A food machine on castors has a sill along each side of its frame, between the front and rear posts. It stiffens the edge of the floor plate and takes the side panel's lower screw.

Datum: rear face of the front post, top of the floor plate.

- The posts' facing sides are 600 mm apart; posts and sill share a 30 mm wide line.
- An upright steel sleeve, 18 outside, with a weld bead round its foot, stands on the sill's centre line at 579. It holds the rear castor's stem.
- The sleeve ends 62 above the floor plate, where a lock nut must tighten on it and not on the sill.
- The panel's M5 screw enters the outer face at 566, height 48.
- The castor bears up to 1.4 kN, 36 ahead of the rear post's middle.
- Left and right sills should be interchangeable.
- Damp surroundings; 600 a year.

A panel screw 48 mm up calls for a tall section, and the lock nut's seat at 62 limits it. A 60 × 30 × 2 mild steel tube meets both and leaves 2 mm under the nut. It is sawn square to 600, drilled, welded in and powder coated with the frame.

A 23 mm hole runs down through both walls, so the 18 mm sleeve passes with 2.5 mm all round, and its bead with 0.5 mm if the weld's leg is kept to 2 mm. This is the weakest section. The castor's 1.4 kN at 36 mm gives 50 N m; with about 2,500 mm³ left there, the stress is some 20 MPa.

The screw goes into a rivet nut, since a 2 mm wall holds too little M5 thread. Its countersunk hole is made in both side faces, so the same sill serves left and right.

The part in OpenSCAD (millimetres):

```openscad
// Sill.
//
// The origin is the sill's middle, 300 behind the front post's rear face and 30 above
// the floor plate; y runs rearward, z up. SIDE_SCREW and FIXED_Y count from the
// cabinet's front, 31 ahead of that face, and heights from the ground, 128 below the
// plate's top.

$fn = 96;
eps = 0.01;

SHEET = 1;
DEPTH = 662;
FLOOR = 125;
SIDE_SCREW = [597, 176];
TUBE = 30;
TUBE_WALL = 2;
BASE_T = 3;
BASE_Z = FLOOR + BASE_T;
FRONT_Y = SHEET + TUBE / 2;
REAR_Y = DEPTH - SHEET - TUBE / 2;
MID_Y = (FRONT_Y + REAR_Y) / 2;
RAIL_L = REAR_Y - FRONT_Y - TUBE;
FIXED_Y = 610;

module rounded_bar(width, height, length, radius) {
    rotate([90, 0, 0])
        linear_extrude(height = length, center = true)
            offset(r = radius)
                square([width - 2 * radius, height - 2 * radius], center = true);
}

module box_tube(length, height = TUBE) {
    difference() {
        rounded_bar(TUBE, height, length, 1.5 * TUBE_WALL);
        rounded_bar(TUBE - 2 * TUBE_WALL, height - 2 * TUBE_WALL, length + 2 * eps, TUBE_WALL / 2);
    }
}

// The countersunk hole of an M5 rivet nut, going down from z = 0.
module nut_hole(d = 7, csk_d = 9, depth = 4) {
    rotate_extrude()
        polygon([
            [0, -depth],
            [d / 2, -depth],
            [d / 2, -(csk_d - d) / 2],
            [csk_d / 2 + eps, eps],
            [0, eps]
        ]);
}

y = SIDE_SCREW[0] - MID_Y;
z = SIDE_SCREW[1] - BASE_Z - TUBE;

difference() {
    box_tube(RAIL_L, 2 * TUBE);

    for (side = [-1, 1])
        translate([side * TUBE / 2, y, z])
            rotate([0, side * 90, 0])
                nut_hole();

    // clears the castor's sleeve and its weld
    translate([0, FIXED_Y - MID_Y, 0])
        cylinder(d = 23, h = 2 * TUBE + 2 * eps, center = true);
}
```
